- Keeps two cameras and a projector in fixed relation inside a pod; their 430 mm baseline sets the measuring error.
- Datum: top face, at the pod's middle; y toward the patient.
- Camera seats, 52 x 42 mm, centred at (±224, −3.5) and turned 6° inward. In each seat's own axes, M4 screws at (±20, −8) and 4 mm dowels at (±20, 13).
- Projector: M4 screws from below at (±40, 2) and (±40, 48), on insulating washers 10 mm across and 3 mm thick; 4 mm dowels at (±40, 25). Its underside is 2 mm up.
- Hangers above: M3 screws from below at (±165, 54.5), (±165, 63.5) and (±11, −20).
- A driver must pass to board screws at x = −173 and −73, y = −27 and 43, and at x = 113 and 173, y = −2 and 44.
- Carries 1.4 kg. Held at 40 °C by foil heaters.
- Room: 510 mm wide, 11 mm deep.
- 200 a year.

The bench must heat evenly and hold its dowels. Aluminium conducts well, and one milled plate has no joints between the cameras.

It measures 504 x 96 x 10 mm. Five pockets from below, 7 mm deep, leave 3 mm floors and cut the mass from 1.3 to about 1.0 kg. The metal stays full under the camera seats, and in 27 mm strips under the projector's screws. The upper face remains flat for the heaters.

Seating face and dowel holes are cut in one set-up, so the 430 mm baseline does not depend on reclamping.

The projector's washers sit in 1 mm recesses, which leaves the required 2 mm air gap. Screw heads are sunk from below to save depth. Eight 10 mm holes, two of them open at the rear edge, pass the driver, so a board can be changed without moving the optics. Black anodising cuts stray light.

The part in CadQuery (millimetres):

```python
"""Optical bench. The origin is the pod's middle, 28 above the top face, which so lies at z = -28; x and y are the brief's."""

import cadquery as cq


def four(x, y):
    return [(x, y), (-x, y), (-x, -y), (x, -y)]


def pairs(*spots):
    return [(side * x, y) for x, y in spots for side in SIDES]


SIDES = (1, -1)
CLEAR = {3: 3.4, 4: 4.5, 5: 5.5, 6: 6.6, 8: 9, 12: 14}
DOWEL_PRESS = 0.03
BASELINE = 430
BENCH_HALF, BENCH_Y, BENCH_TOP, BENCH_T, BENCH_POCKET = 252, (-28, 68), -28, 10, 7
LEAVES = {"Bench pillar": (18, 9, [(side * 165, 59, side * 90) for side in SIDES]), "Bench stay": (32, 22, [(0, -20, 0)])}
DRIVER_HOLE = 10
OPTIC_Y = 84.5
TOE_IN = 6
CAMERA_L = 55
LENS_L = 45
FILTER_L = 6
MOUNT_L = 10
CAMERA_Y = -(FILTER_L + LENS_L + MOUNT_L + CAMERA_L / 2)
SEAT_SCREWS = pairs((20, -8))
SEAT_DOWELS = pairs((20, 13))
ENGINE_SCREWS, ENGINE_DOWELS = pairs((40, 2), (40, 48)), pairs((40, 25))
ENGINE_SPACER = (10, 3)
ENGINE_GAP = 2
ENGINE_FOOT = BENCH_TOP + ENGINE_GAP
SPACER_FOOT = ENGINE_FOOT - ENGINE_SPACER[1]
BOARD_EDGE = 5
BOARDS = {
    "Power board": ((-123, 8), (110, 80), {"J4": (-145, -25), "J5": (-129, -25), "J2": (-114, -25), "J1": (-92, -25),
                                          "J6": (-156, 41), "J9": (-141, 41), "J7": (-126, 41), "J8": (-112, 41), "J3": (-95, 41)}),
    "Pattern controller": ((143, 21), (70, 56), {"J2": (131, 42), "J1": (154, 42), "J3": (128, 0), "J5": (143, 0), "J4": (158, 0)}),
    "LED driver": ((184, -64), (56, 38), {"J1": (173, -51), "J3": (184, -51), "J2": (195, -51)}),
}


def corner_holes(size):
    return four(size[0] / 2 - BOARD_EDGE, size[1] / 2 - BOARD_EDGE)


def board_screws():
    return [(x + u, y + v) for (x, y), size, _ in BOARDS.values() for u, v in corner_holes(size)]


def camera_place(side):
    """The middle of a camera's underside lies under this origin."""
    return cq.Location((side * BASELINE / 2, OPTIC_Y, 0), (0, 0, 1), side * TOE_IN) * cq.Location((0, CAMERA_Y, 0))


def leaf_places(name):
    return [cq.Location((x, y, BENCH_TOP), (0, 0, 1), turn) for x, y, turn in LEAVES[name][2]]


def leaf_screws():
    return [(place * cq.Location((side * LEAVES[name][1] / 2, 0, 0))).toTuple()[0][:2]
            for name in LEAVES for place in leaf_places(name) for side in SIDES]


def under_cameras(spots):
    return [(camera_place(side) * cq.Location((x, y, 0))).toTuple()[0][:2] for side in SIDES for x, y in spots]


BENCH_FOOT = BENCH_TOP - BENCH_T
DRIVER_HOLES = board_screws()[:8]  # the boards over the bench are changed without moving the optics
BENCH_SINKS, SPACER_SEAT = {3: (6.5, 3.5), 4: (8, 4.5)}, (ENGINE_SPACER[0] + 0.3, BENCH_TOP - SPACER_FOOT)
BENCH_SCREWS = {3: leaf_screws(), 4: ENGINE_SCREWS}
BENCH_POCKETS = [(spot, (44, 76)) for spot in pairs((77, 20), (128, 20))] + [((0, 25), (56, 66))]


def rounded_plate(spot, size, thickness, radius):
    """A plate with rounded corners that stands on the bench's underside."""
    return (
        cq.Workplane("XY", origin=(spot[0], spot[1], BENCH_FOOT))
        .box(size[0], size[1], thickness, centered=(True, True, False))
        .edges("|Z")
        .fillet(radius)
    )


top = cq.Workplane("XY", origin=(0, 0, BENCH_TOP))
# seen from below, y is reversed
underside = cq.Workplane(cq.Plane(origin=(0, 0, BENCH_FOOT), xDir=(1, 0, 0), normal=(0, 0, -1)))

bench = rounded_plate((0, sum(BENCH_Y) / 2), (2 * BENCH_HALF, BENCH_Y[1] - BENCH_Y[0]), BENCH_T, 10)
for spot, size in BENCH_POCKETS:
    bench = bench.cut(rounded_plate(spot, size, BENCH_POCKET, 8))
for d, (across, sunk) in BENCH_SINKS.items():
    bench = (
        bench.copyWorkplane(underside)
        .pushPoints([(x, -y) for x, y in BENCH_SCREWS[d]])
        .cboreHole(CLEAR[d], across, sunk)
    )
bench = bench.copyWorkplane(top).pushPoints(ENGINE_SCREWS).hole(SPACER_SEAT[0], SPACER_SEAT[1])
for spots, d in ((under_cameras(SEAT_SCREWS), 4), (under_cameras(SEAT_DOWELS) + ENGINE_DOWELS, 4 - DOWEL_PRESS), (DRIVER_HOLES, DRIVER_HOLE)):
    bench = bench.copyWorkplane(top).pushPoints(spots).hole(d)

result = bench
```
